This part is the frame of a pair of locking pliers. X runs back along the adjusting screw's axis; the main pivot is at X 0, Y −2.5.
- Main pivot: a 6.88 mm rivet, loaded with 5.9 kN. A 7 mm thick jaw swings on it with about 0.1 mm of side play.
- Fixed jaw: a 7.04 mm thick tang from X −25 to 8, its crown at Y 13 to 15, joined for good.
- Screw bush: 15 mm across, X 123.5 to 144, with a 13 mm groove at X 129.5 to 132.5. It is pushed back with 3.7 kN.
- Toggle link: 4.76 mm thick, 6.16 mm over a lug at its heel. The 14.9 mm round heel travels from X 87 to 112.5 on the axis and presses upward with 1.6 kN. The link leaves downward and must not drop out.
- Spring: its hook ends at X 59, Y 7 and pulls forward and down with 26 N.
- Damp, oil, weld spatter; 300,000 a year, cheaply.

One pressing can hold all these neighbours, so I use 1.9 mm 16MnCr5 sheet. It is soft enough to press, close and braze, and then takes a hard case where the heel slides. Bare, it would rust in the damp, so it is nickel-plated after hardening.

The cheeks stand 7.12 mm apart inside: a 0.04 mm braze gap on each side of the tang, and 0.12 mm of play for the moving jaw. The pivot bears on the two walls with 5,900 / (2 × 1.9 × 6.88) = 226 MPa. A dimple in each cheek stakes the tang.

Behind, the channel becomes a tube whose rim is rolled into the bush's groove, so the thrust doesn't rest on braze alone. The slot underneath is 5.36 mm wide: it passes the link but not its lug. A flat track in the back, at Y 7.5 inside, carries the heel across its full thickness.

The spring's tab is lanced from the back and leans rearward, so the pull draws the hook to its root.

The model, in CadQuery:

```python
"""Fixed handle."""

import math
import cadquery as cq

A1 = (0, -2.5)
MAIN_HOLE = 7
SHEET = 1.9
LINK = 4.76
JAW = 7
TANG, BRAZE_GAP = JAW + 0.04, 0.04  # the fixed jaw holds the cheeks apart, with 0.12 of side play for the moving jaw
TUBE = 8.2
SIDE_PLAY = 0.3
CHEEK = TANG / 2 + BRAZE_GAP + SHEET
SLOT = LINK / 2 + SIDE_PLAY
COLLAR = 15
NECK = 132.5
TAPER = 4.5
BUSH_FRONT, GROOVE, GROOVE_WIDTH = 123.5, 13, 3
SOCKET = COLLAR / 2 + BRAZE_GAP + SHEET
BACK, SEAM = 9.8, 0.1
FIXED_ROWS = ((-28, -24.74, 16.3, CHEEK, 4.8), (-10, -24.74, 16.8, CHEEK, 4.8), (10, -24.74, 15, CHEEK, 4.8),
              (30, -23.5, 12.4, CHEEK, 4.8), (48, -21, 10.6, CHEEK, 4.8), (58, -19, 10.9, CHEEK, 4.8), (68, -15.5, 10.3, CHEEK, 4.8),
              (80, -10.9, 9.9, TUBE, 7.6), (86, -10.7, BACK, TUBE, 7.6), (114, -10.2, BACK, 9.2, 8.7),
              *((x, -SOCKET, SOCKET, SOCKET, SOCKET - 0.02) for x in (BUSH_FRONT, NECK + 2)))
FIXED_SIDE = [(-25, 19, 0), (-26.1, 13, 5), (-24.3, -2, 60), (-20, -15, 14), (-11, -20.7, 12), (40, -9.6, 120), (72, -9, 10),
              (80, -12, 0), (NECK, -12, 0), (NECK, 19, 0)]
LINK_SLOT = [(72, CHEEK - SHEET), (78, SLOT), (120, SLOT), (BUSH_FRONT + 1, SEAM / 2), (NECK + 1, SEAM / 2)]
TRACK = [(70, 11), (82, 9.4), (117, 9.4), (BUSH_FRONT, 10), (BUSH_FRONT, 11)]  # a flat in the back, as wide as the link's heel
DIMPLE, DIMPLE_BALL, DIMPLE_DEPTH = (-21.5, -0.2), 3.5, 0.8
TAB_ROOT, TAB_LENGTH, TAB_WIDTH, TAB_ANGLE = (54.7, 10.8), 8.5, 2.6, 50


def outline(corners):
    """A face with rounded corners."""
    face = cq.Face.makeFromWires(cq.Wire.makePolygon([cq.Vector(x, y, 0) for x, y, _ in corners], close=True))
    for x, y, radius in corners:
        if radius:
            corner = cq.Workplane(obj=face).vertices(cq.NearestToPointSelector((x, y, 0))).vals()
            face = face.fillet2D(radius, corner)
    return face


def blend(rows, step):
    """Rows at even steps, on curves that pass through the given rows and never overshoot them."""
    rates = [[(v - u) / (b[0] - a[0]) for u, v in zip(a, b)] for a, b in zip(rows, rows[1:])]
    slopes = [rates[0], *([2 * p * q / (p + q) if p * q > 0 else 0 for p, q in zip(a, b)] for a, b in zip(rates, rates[1:])), rates[-1]]
    length = rows[-1][0] - rows[0][0]
    count = round(length / step)
    for i in range(count + 1):
        x = rows[0][0] + length * i / count
        k = sum(row[0] < x for row in rows[1:-1])
        h = rows[k + 1][0] - rows[k][0]
        t = (x - rows[k][0]) / h
        yield [a + (b - a) * t * t * (3 - 2 * t) + h * t * (1 - t) * (p * (1 - t) - q * t)
               for a, b, p, q in zip(rows[k], rows[k + 1], slopes[k], slopes[k + 1])]


def trough(rows, wall=0):
    """The outside of a pressed channel or, with a wall, the room in it."""
    sections = []
    for x, low, high, half, radius in blend(rows, 2.5):
        section = cq.Workplane("YZ", origin=(x, (low + high) / 2, 0)).rect(high - low - 2 * wall, 2 * (half - wall)).val()
        sections.append(section.fillet2D(radius - wall, section.Vertices()))
    return cq.Workplane(obj=cq.Solid.makeLoft(sections))


def tracked(rows, wall=0):
    """The fixed handle's trough, with the flat track in its back."""
    track = (
        cq.Workplane("XY", origin=(0, -wall, -TUBE))
        .polyline(TRACK).close()
        .extrude(2 * TUBE)
    )
    return trough(rows, wall).cut(track)


def channel(rows, side, wall, holes):
    """A pressed channel, trimmed and pierced."""
    part = (
        cq.Workplane(obj=outline(side))
        .extrude(4 * TUBE)
        .translate((0, 0, -2 * TUBE))
        .intersect(tracked(rows))
        .cut(tracked(rows, wall))
    )
    for centre, diameter in holes:
        part = part.cut(cq.Workplane("XY", origin=(0, 0, -2 * TUBE)).moveTo(*centre).circle(diameter / 2).extrude(4 * TUBE))
    return part


def lance():
    """The lancing punch at the end of its stroke, and the spring's tab that it has cut from the back and bent in."""
    angle = math.radians(TAB_ANGLE)
    tip = (TAB_LENGTH * math.cos(angle), -TAB_LENGTH * math.sin(angle))
    punch = (
        cq.Workplane("XY", origin=(*TAB_ROOT, -TAB_WIDTH / 2))
        .polyline([(0, 0), tip, (TAB_LENGTH, tip[1]), (TAB_LENGTH, SHEET), (0, SHEET)]).close()
        .extrude(TAB_WIDTH)
    )
    tab = (
        cq.Workplane("XY")
        .box(TAB_LENGTH, SHEET, TAB_WIDTH, centered=(False, False, True))
        .translate((0, -SHEET, 0))
        .rotate((0, 0, 0), (0, 0, 1), -TAB_ANGLE)
        .translate((*TAB_ROOT, 0))
    )
    return punch, tab


def fixed_channel(rows, side):
    """The fixed handle's channel, pierced and lanced."""
    punch, tab = lance()
    return channel(rows, side, SHEET, [(A1, MAIN_HOLE)]).cut(punch).union(tab)


def dimple(face):
    """The staking punch's ball, sunk into the face at that height."""
    return cq.Workplane("XY", origin=(*DIMPLE, face + DIMPLE_BALL - DIMPLE_DEPTH)).sphere(DIMPLE_BALL)


lip, groove = NECK - GROOVE_WIDTH + BRAZE_GAP, GROOVE / 2 + BRAZE_GAP

# the rim is rolled down into the bush's groove
rim = (
    cq.Workplane("XY")
    .polyline([(lip, groove), (NECK, groove), (NECK, SOCKET - 1), (lip, SOCKET - 1)]).close()
    .revolve(360, (0, 0, 0), (1, 0, 0))
)

# and rounds off to the collar
rounding = (
    cq.Workplane("XY")
    .moveTo(NECK - TAPER, SOCKET + 0.1)
    .radiusArc((NECK, COLLAR / 2), SOCKET)
    .lineTo(NECK + 1, COLLAR / 2)
    .lineTo(NECK + 1, SOCKET + 0.1)
    .close()
    .revolve(360, (0, 0, 0), (1, 0, 0))
)

# slot for the link, closing to a brazed seam along the bush
slot = (
    cq.Workplane("XZ")
    .polyline([(x, -half) for x, half in LINK_SLOT] + LINK_SLOT[::-1]).close()
    .extrude(2 * TUBE)
)

# dimples staked into the fixed jaw
bump = dimple(CHEEK - SHEET).intersect(
    cq.Workplane("XY").moveTo(*DIMPLE).circle(DIMPLE_BALL).extrude(CHEEK - SHEET / 2)
)

result = (
    fixed_channel(FIXED_ROWS, FIXED_SIDE)
    .union(rim)
    .cut(rounding)
    .cut(slot)
    .union(bump)
    .union(bump.mirror("XY"))
    .cut(dimple(CHEEK))
    .cut(dimple(CHEEK).mirror("XY"))
)
```
